This 40.6x20 mm case carries the works of a hosed-down steering servo, 5,000 a year; heights run from the servo's underside, x from its middle. A bottom cover meets it at 2 mm (lip 38.54x17.94, up to 3.3) and a gear cover at 15.6 (recess 38.6x18, 1 deep, holding its own seal cord); the lower joint needs a 0.6 mm cord, and M2 screws pass at (±17.5, ±7.2). Inside sit a 15x12 motor (x -6.8, face 13.5, M1.6 screws at y ±5), its 3.9 mm pinion up to 16.9 meeting a 13.3 mm wheel (x 1.2, 15.7 to 16.7); 1.7 mm long bushes, 3.5 mm at x 1.2 (top 15.7) and 3 mm at x -6.8 (top 19.7, inside a turning 6.6 mm cup); a 10x2.5 bearing (x 11.2, top 15.5, 190 N); a potentiometer below it (seat 12.2, 7.5 mm pilot, M1.6 at y ±7.1); a 15.8x17.8x0.8 board (x 7.4) at 3.4; and a +x grommet, 6.2 wide, up to 5.9.

Parts enter from both sides, so I put a deck across the middle, with its top at 15.5, and mill 6061-T6 from above and below. A casting would still need every seat cut.

The awkward spot is x -6.8, where a bush must stand over the motor's pinion. A boss 6.2 mm across rises to 19.5, which leaves 0.2 mm all round inside the cup. It is bored 4.2 mm for the pinion, and a 6.9 mm radius cut about x 1.2 opens a window for the wheel.

The deck is 3.3 mm thick at the output. The bearing's seat takes 2.5 mm and leaves a 0.8 mm ledge. 190 N on 10 x 2.5 mm is under 8 MPa.

The motor sits in a 15.04 mm cradle with a 1 mm wall, and the rooms beside it are milled out to 12.2. The underside has a 0.46 mm rebate that squeezes the cord by 23%. On top, a lip 0.9 mm high enters the gear cover's recess with 0.03 mm of play a side and does not touch its floor.

CAD program (CadQuery, mm):

```python
"""Middle case."""

import cadquery as cq

case_l, case_w = 40.6, 20.0  # standard servo bay, 41 x 20
middle_r = 1.5
base_z = 2.0
joint_z = 15.6
lead_in = 0.2
output_x = 11.2
centre_x = output_x - 10.0  # pin of gears 1 and 3
motor_x = centre_x - 8.0  # the motor, and above it the pin of gear 2
wall, register_r, register_h, lip_play, lip_t = 1.0, 0.85, 1.0, 0.03, 0.9
lip_relief = 0.1  # only the outer land seats, so the rebate's depth alone sets the squeeze
lip_h = register_h - lip_relief
land = 0.3
rebate_h = 0.46
screw_x, screw_y, screw_boss_r = 17.5, 7.2, 2.9
case_screws = [(x * screw_x, y * screw_y) for x in (-1, 1) for y in (-1, 1)]
screw_hole_d = 2.2
board_t, board_z = 0.8, 3.4  # the board lies level with the lower register's floor, and the bottom cover's lip shuts it in
ledge_z = board_z + board_t
bay_z, bay_r, ledge_x, ledge_y = 12.2, 1.7, 13.5, 5.0
deck_z, cradle_wall, cradle_play = 15.5, 1.0, 0.04
hood_d, hood_z, hood_bore_d, hood_roof_z = 6.2, 19.5, 4.2, 17.1  # the boss that bridges the motor pinion
window_r, window_z = 6.9, 17.0  # where gear 1 reaches into it
shaft_hole_d = 7.6
motor_d = 15.0
motor_z = 13.5
motor_screws, motor_head_z, motor_head_d, small_hole_d = [(motor_x, -5.0), (motor_x, 5.0)], 14.9, 3.4, 1.8
pot_screws = [(output_x, -7.1), (output_x, 7.1)]
bearing_od = 10.0
bearing_w = 2.5
lower_bearing_z = deck_z - bearing_w
seat_d = bearing_od - 0.01
centre_bush_d = 3.5
second_bush_d = 3.0
bush_seat = 1.5
bush_seats = [(centre_x, centre_bush_d, deck_z), (motor_x, second_bush_d, hood_z)]  # x, diameter, top of the seat
cable_notch_w = 5.8
cable_notch_z = 5.7
board_x0 = -0.5
board_x1 = 15.3
board_play = 0.1


def rounded_block(length, width, r, z0, z1):
    return (
        cq.Workplane("XY", origin=(0, 0, z0))
        .box(length, width, z1 - z0, centered=(True, True, False))
        .edges("|Z")
        .fillet(r)
    )


def inset(by, z0, z1):
    """The case's outline at the joints, so far inside its sides."""
    return rounded_block(case_l - 2 * by, case_w - 2 * by, register_r + wall - by, z0, z1)


def cutter_round(paths, r, z0, z1):
    """What a cutter of radius r clears while its centre stays within the paths."""
    wires = [w for face in paths.faces().vals() for w in face.outerWire().offset2D(r)]
    return cq.Workplane("XY").newObject(wires).toPending().extrude(z1 - z0).translate((0, 0, z0))


def tray_paths():
    """The room inside a joint's lip, between the four screw bosses, less the cutter's radius."""
    margin = wall + lip_t + bay_r
    return (
        cq.Sketch()
        .rect(case_l - 2 * margin, case_w - 2 * margin)
        .push(case_screws)
        .circle(screw_boss_r + bay_r, mode="s")
        .reset()
    )


def bay_paths():
    """The two rooms beside the motor's cradle, less the cutter's radius: a lightening pocket, and the bay of potentiometer and board."""
    margin = wall + bay_r
    corners = [(x * case_l / 2, y * case_w / 2) for x in (-1, 1) for y in (-1, 1)]
    return (
        cq.Sketch()
        .rect(case_l - 2 * margin, case_w - 2 * margin)
        .push(corners)
        .rect(case_l - 2 * ledge_x + 2 * bay_r, case_w - 2 * ledge_y + 2 * bay_r, mode="s")
        .reset()
        .vertices(cq.selectors.BoxSelector((-ledge_x, -ledge_y, -1), (ledge_x, ledge_y, 1)))
        .fillet(2 * bay_r)
        .reset()
        .push([(motor_x, 0)])
        .circle(motor_d / 2 + cradle_wall + bay_r, mode="s")
        .reset()
    )


def board_pocket(z0, z1):
    """It locates the board, which lies on the cradle's rim and on two corner ledges."""
    return rounded_block(
        board_x1 - board_x0 + 2 * board_play, case_w - 2 * wall, bay_r, z0, z1
    ).translate(((board_x0 + board_x1) / 2, 0, 0))


def cylinders(places, d, z0, z1):
    return cq.Workplane("XY", origin=(0, 0, z0)).pushPoints(places).circle(d / 2).extrude(z1 - z0)


def chamfer_rim(part, z, d, x, size):
    """Chamfer the round edge of diameter d about (x, 0) at height z."""
    centre = cq.Vector(x, 0, z)
    return (
        part.edges("%CIRCLE")
        .filter(lambda e: abs(2 * e.radius() - d) < 1e-3 and (e.Center() - centre).Length < 1e-3)
        .chamfer(size)
    )


case = rounded_block(case_l, case_w, middle_r, base_z, joint_z)

# Upper lip, gear deck and the hood over the motor pinion
case = case.union(inset(wall + lip_play, joint_z, joint_z + lip_h))
case = case.faces(">Z").edges().chamfer(lead_in)
case = (
    case.cut(cutter_round(tray_paths(), bay_r, deck_z, joint_z + lip_h))
    .union(cylinders([(motor_x, 0)], hood_d, deck_z, hood_z))
    .cut(cylinders([(centre_x, 0)], 2 * window_r, deck_z, window_z))
)

# Lower joint, rooms and the motor's cradle
case = (
    case.cut(inset(land, base_z, base_z + rebate_h))
    .cut(inset(wall, base_z, board_z))
    .cut(cutter_round(bay_paths(), bay_r, board_z, bay_z))
    .cut(cylinders([(motor_x, 0)], motor_d + cradle_play, board_z, motor_z))
)
case = chamfer_rim(case, board_z, motor_d + cradle_play, motor_x, lead_in)
case = (
    case.cut(board_pocket(board_z, ledge_z))
    .cut(cylinders([(motor_x, 0)], hood_bore_d, motor_z, hood_roof_z))
    .cut(
        cq.Workplane("XY", origin=(case_l / 2, 0, base_z))
        .box(4 * wall, cable_notch_w, cable_notch_z - base_z, centered=(True, True, False))
    )
)

# Seats of the lower bearing and the bushes
case = case.cut(cylinders([(output_x, 0)], shaft_hole_d, bay_z, deck_z))
case = case.cut(cylinders([(output_x, 0)], seat_d, lower_bearing_z, deck_z))
case = chamfer_rim(case, deck_z, seat_d, output_x, lead_in)
for x, d, z in bush_seats:
    case = case.cut(cylinders([(x, 0)], d, z - bush_seat, z))
    case = chamfer_rim(case, z, d, x, lead_in / 2)

# Screw holes; the potentiometer's are tapped M1.6
case = (
    case.cut(cylinders(case_screws, screw_hole_d, base_z, hood_z))
    .cut(cylinders(motor_screws, small_hole_d, motor_z, deck_z))
    .cut(cylinders(motor_screws, motor_head_d, motor_head_z, deck_z))
    .cut(cylinders(pot_screws, 1.6, bay_z, deck_z))
)

result = case
```
